Rain must not get between the robot's hull and its screwed-on deck. Design the seal.

All sizes are from the hull's middle. The seat is a flat welded rim, an octagon of 370 x 680 mm with corners cut by 55. Its opening is 320 x 620 mm with corners cut by 36. The deck lies 2 mm above it. Sixteen M5 screws hold it down: at x ±169 with y ±50, ±150 and ±245, and at x ±70 with y ±319. Round each screw stands a metal spacer, 10 mm across and 2 mm high, which takes the screw's force.

The rim is welded sheet and won't be perfectly flat, and the screws are up to 140 mm apart. The deck comes off for major service and goes back on the same seal. Outdoors, IP54. Quantity: 200 a year.

A welded rim with screws up to 140 mm apart needs a seal that follows waves without much force. Solid rubber would lift the deck between the screws. I choose closed-cell foam, 3 mm thick, which the spacers let the deck squeeze to 2 mm, or by a third.

The ring is one piece, so there is no joint to leak. It measures 368 x 668 mm outside and matches the rim's opening inside, which gives a band 24 mm wide on the straight sides.

Sixteen 10 mm holes fit round the spacers. They leave 4 mm of foam on the inner side and 10 mm on the outer, where the rain arrives.

The shape is flat with no fine detail, so a steel-rule die cuts outline and holes in one stroke.

The model, in FreeCAD:

```python
"""Deck gasket."""

import FreeCAD as App
import Part
from FreeCAD import Vector

SIDES = (1, -1)  # left, right
SHEET = 3
FOAM_T = 3
FOAM_GAP = 2
SPACER_D = 10
HULL_X = 185
HULL_Y = 340
HULL_CUT = 55
HULL_LIP = 25
END_Y = HULL_Y - SHEET - FOAM_GAP
HULL_OPENING = (HULL_X - HULL_LIP, END_Y - HULL_LIP, HULL_CUT - 19)
DECK_SCREWS = [(s * (HULL_X - 16), y) for s in SIDES for y in (-245, -150, -50, 50, 150, 245)] + [(x, s * (END_Y - 16)) for s in SIDES for x in (-70, 70)]


def prism(corners, depth, radius):
    points = [Vector(x, y, 0) for x, y in corners]
    solid = Part.Face(Part.makePolygon(points + points[:1])).extrude(Vector(0, 0, depth))
    upright = [e for e in solid.Edges if e.BoundBox.ZLength > depth / 2]
    return solid.makeFillet(radius, upright)


def octagon(x, y, cut):
    return [(x, y - cut), (x - cut, y), (cut - x, y), (-x, y - cut), (-x, cut - y), (cut - x, -y), (x - cut, -y), (x, cut - y)]


gasket = prism(octagon(HULL_X - 1, END_Y - 1, HULL_CUT - 6), FOAM_T, 6)
gasket = gasket.cut(prism(octagon(*HULL_OPENING), FOAM_T, 6))
holes = [Part.makeCylinder(SPACER_D / 2, FOAM_T, Vector(x, y, 0)) for x, y in DECK_SCREWS]
gasket = gasket.cut(holes)

result = gasket
Part.show(result)
```
